The small tilting camera on our quadcopter needs a front. It hides the joint between the housing's two halves and is what people see first.

Take the lens axis as datum. The housing's front is 23.4 mm wide and 15.4 mm high with 6.2 mm corner radii. It is split along the horizontal midline, and each half leans back 0.6° from there. The lens barrel is 7.4 mm across and stands 1.8 mm out of the housing at the midline; its domed glass reaches 1.9 mm. The lens sees 120°, so nothing beside it may stand more than a hair ahead of the glass. The face gets touched, wiped and set down on tables. We make 100,000 a year, and every gram at the nose counts.

Black acrylic takes a gloss straight from a polished cavity and resists wiping better than ABS, so there's no painting. The plate is injection moulded and follows the housing's outline. Its back has the same 0.6° lean on each half, so the glue line is even across the split.

Its rim is 2 mm thick at the midline, which brings it 0.1 mm ahead of the glass and no further. The centre hole is 7.7 mm, 0.15 mm clear of the barrel all round.

The visible face is sunk 0.35 mm inside a raised rim, so a table touches the rim and not the gloss. A ring of 9.8 mm round the lens comes up to the same level. Inside it the face drops 0.35 mm again, to keep the edge out of the wide view. The outer edge has a 1 mm chamfer.

The part in FreeCAD (millimetres):

```python
"""Faceplate. The lens axis is the y axis, and the lens looks toward -y with z up. The origin lies on the camera's tilt axis, 16 behind the housing's front at the midline."""

import math
import FreeCAD as App
import Part
from FreeCAD import Vector

LEAN_BAY = math.tan(math.radians(0.6))  # lean of the housing's front, and so of the plate's back
CAMERA_W, CAMERA_H, CAMERA_R = 23.4, 15.4, 6.2
CAMERA_FRONT, FACE_T = -16, 2  # the housing's front at the midline, from the tilt axis; the plate's thickness there
LENS_BARREL, LENS_RING = 7.4, 9.8


def peg(y0, y1, d):
    """A round boss or hole, d across, from y0 to y1."""
    return Part.makeCylinder(d / 2, y1 - y0, Vector(0, y0, 0), Vector(0, 1, 0))


def camera_face(y0, y1, inset=0):
    """The camera's front profile drawn from y0 to y1, moved inward by inset."""
    w, h = CAMERA_W - 2 * inset, CAMERA_H - 2 * inset
    block = Part.makeBox(w, y1 - y0, h, Vector(-w / 2, y0, -h / 2))
    corners = [e for e in block.Edges if abs(e.Vertexes[0].Y - e.Vertexes[1].Y) > 0.01]
    return block.makeFillet(CAMERA_R - inset, corners)


def camera_front():
    """All that lies behind the housing's front, which leans back from the split."""
    y = CAMERA_FRONT
    profile = [(y + 10 * LEAN_BAY, -10), (y, 0), (y + 10 * LEAN_BAY, 10), (20, 10), (20, -10)]
    points = [Vector(-60, py, pz) for py, pz in profile]
    return Part.Face(Part.makePolygon(points + points[:1])).extrude(Vector(120, 0, 0))


def make_faceplate():
    front = CAMERA_FRONT - FACE_T
    plate = camera_face(front, CAMERA_FRONT + 1).cut(camera_front())
    plate = plate.makeChamfer(1, [e for e in plate.Edges if e.CenterOfMass.y < front + 0.01])
    plate = plate.cut(camera_face(front - 1, front + 0.35, 1.5))  # the face lies inside a raised rim
    plate = plate.fuse(peg(front, front + 0.5, LENS_RING)).removeSplitter()
    plate = plate.cut(peg(front - 1, front + 0.35, LENS_RING - 1.2))
    plate = plate.cut(peg(-30, 0, LENS_BARREL + 0.3))
    return plate.removeSplitter()


result = make_faceplate()
Part.show(result)
```
